- Centres one cheek of a robot's upper arm on the elbow reducer's output, and carries the outer end of the reducer's input shaft.
- Datum: the cheek's outer seat, 70 mm across; minus is inward.
- Cheek: 46 mm bore, 8 mm thick.
- Reducer output: face at -8 mm, with a recess 46 mm across and 3 mm deep. Twelve M4 threads on a 57 mm circle, the first at 15°; their screws pass through this part and the cheek.
- Ball bearing 15 × 32 × 9 mm, standing on the recess floor at -11 mm. The shaft's 19 mm collar continues outward.
- A belt pulley begins at +6.5 mm, and its belt crosses over the screw circle.
- Loads: 137 N m peak through the bolted joint; up to 111 N belt pull on the shaft, at 4,050 rpm.
- Sealed and dry. 400 a year.

One turned piece can centre everything here, if its bearing seat and its outside run true to each other. I use C45, which holds a bearing seat well and stands the pressure of the screw heads on a thin flange.

The body is 45.97 mm across. It fills the cheek's bore and enters the output's recess by 2.8 mm, so cheek and reducer share one axis. It stops 0.2 mm short of the recess floor, so the flange always seats first.

The 32 mm bearing seat ends at a lip with a 27.6 mm hole. The lip keeps the bearing in with 0.2 mm end float and clears the 19 mm collar.

The flange is 67 mm across and only 2 mm thick. With 4 mm screw heads on it the stack ends at 6 mm, below the pulley and belt. Twelve 4.5 mm holes take the screws. At peak torque each holds 137 / (12 × 0.0285) = 400 N by friction.

CAD program (build123d, mm):

```python
"""J3 bush, for the elbow. z = 0 is the arm's middle plane, 60 mm inward of the brief's datum; +z points outward."""

import math
from collections import namedtuple
from functools import cache
from build123d import *

LEAD_IN = 0.5
UP = (0, 0, 1)
ELBOW_HALF = 51


def ring(pcd, count, start=0, centre=(0, 0)):
    return [polar(pcd / 2, start + 360 * k / count, centre) for k in range(count)]


def polar(r, angle, centre=(0, 0)):
    return (centre[0] + r * math.cos(math.radians(angle)), centre[1] + r * math.sin(math.radians(angle)))


Gear = namedtuple("Gear", "kind size ratio rated peak od flange pcd count screw body depth out_z out_d out_pcd out_count out_screw hub bore recess recess_depth stub stub_pcd stub_screw grams")
GEAR3 = Gear("hat", 25, 80, 63, 137, 107, 9, 98, 12, 4, 88, 16, 21, 76, 57, 12, 4, 23, 14, 46, 3, 0, 0, 0, 1350)
Teeth = namedtuple("Teeth", "pitch under back deep root flank corner tooth rim")
HTD5 = Teeth(5, 0.57, 1.2, 2.2, 1.6, 6, 0.48, (2.06, 1.49, 0.43), 1.5)
Belt = namedtuple("Belt", "form width teeth length bore")
BELT3 = Belt(HTD5, 9, 24, 480, 14)
Fork = namedtuple("Fork", "gear belt face floor half pulley bush_flange bush_t shaft_bearing collar support journal_pilot journal_bore journal_flange journal_t journal_pcd journal_screws journal_screw hub", defaults=[0])
FORK3 = Fork(GEAR3, BELT3, 52, 60, ELBOW_HALF, 66.5, 67, 2, (15, 32, 9), 19, (50, 65, 7), 54, 43, 73, 2.5, 64, 6, 4)
PLAY = 0.03
END_FLOAT = 0.2
Cut = namedtuple("Cut", "kind spots out d depth above pitch", defaults=(0, 0))
CLEAR = {3: 3.4, 4: 4.5, 5: 5.5, 6: 6.6, 8: 9, 10: 11}


def on_level(z, points):
    return [(x, y, z) for x, y in points]


def drilled(spots, out, d, depth, above=0):
    return Cut("drilled", spots, out, d, depth, above)


@cache
def cutter(kind, d, depth, above, pitch):
    r, core, top = d / 2, (d - pitch) / 2, above + 0.01
    section = [(0, top), (r, top), (r, -depth), (0, -depth)]
    if kind == "bored":
        section[1:2] = [(r + LEAD_IN + top, top), (r, -LEAD_IN)]
    if kind == "countersunk":
        section[1:2] = [(pitch / 2 + top, top), (r, r - pitch / 2)]
    if kind == "tapped":
        section[3:] = [(core, -depth), (core, -depth - 3 * pitch), (0, -depth - 3 * pitch - 0.6 * core)]
    if kind == "reamed blind":
        section[2:] = [(r, -depth - 0.8), (r - 0.1, -depth - 0.8), (r - 0.1, -depth - 1.5), (0, -depth - 1.5 - 0.6 * r)]
    return Solid.revolve(Face(Wire.make_polygon([(x, 0, z) for x, z in section])), 360, Axis.Z)


def cut(*cuts):
    for c in cuts:
        add([cutter(c.kind, c.d, c.depth, c.above, c.pitch).moved(Plane(spot, z_dir=c.out).location) for spot in c.spots], mode=Mode.SUBTRACT)


def output_ring(gear, centre=(0, 0)):
    return ring(gear.out_pcd, gear.out_count, 180 / gear.out_count, centre)


def lathe(profile):
    """Turns a half section (radius, z) about z in the part that is being built."""
    with BuildSketch(Plane.XZ) as section:
        Polygon(*profile, align=None)
    revolve(section.sketch, axis=Axis.Z)


def bearing_z(fork):
    """Where the input shaft's bearing begins and ends, from the middle plane."""
    start = fork.face - fork.gear.recess_depth
    return start, start + fork.shaft_bearing[2]


def bush_profile(fork):
    (start, end), c, top = bearing_z(fork), LEAD_IN, fork.floor + fork.bush_t
    pilot, seat, flange, lip = (fork.gear.recess - PLAY) / 2, fork.shaft_bearing[1] / 2, fork.bush_flange / 2, round(0.43 * fork.shaft_bearing[1], 1)
    return [(seat + c, start + 0.2), (pilot - c, start + 0.2), (pilot, start + 0.2 + c), (pilot, fork.floor), (flange, fork.floor), (flange, top), (lip, top), (lip, end + END_FLOAT), (seat, end + END_FLOAT), (seat, start + 0.2 + c)]


def bush_cuts(fork):
    return [drilled(on_level(fork.floor + fork.bush_t, output_ring(fork.gear)), UP, CLEAR[fork.gear.out_screw], fork.bush_t)]


profile = bush_profile(FORK3)
cuts = bush_cuts(FORK3)

with BuildPart() as piece:
    lathe(profile)
    cut(*cuts)

result = piece.part
```
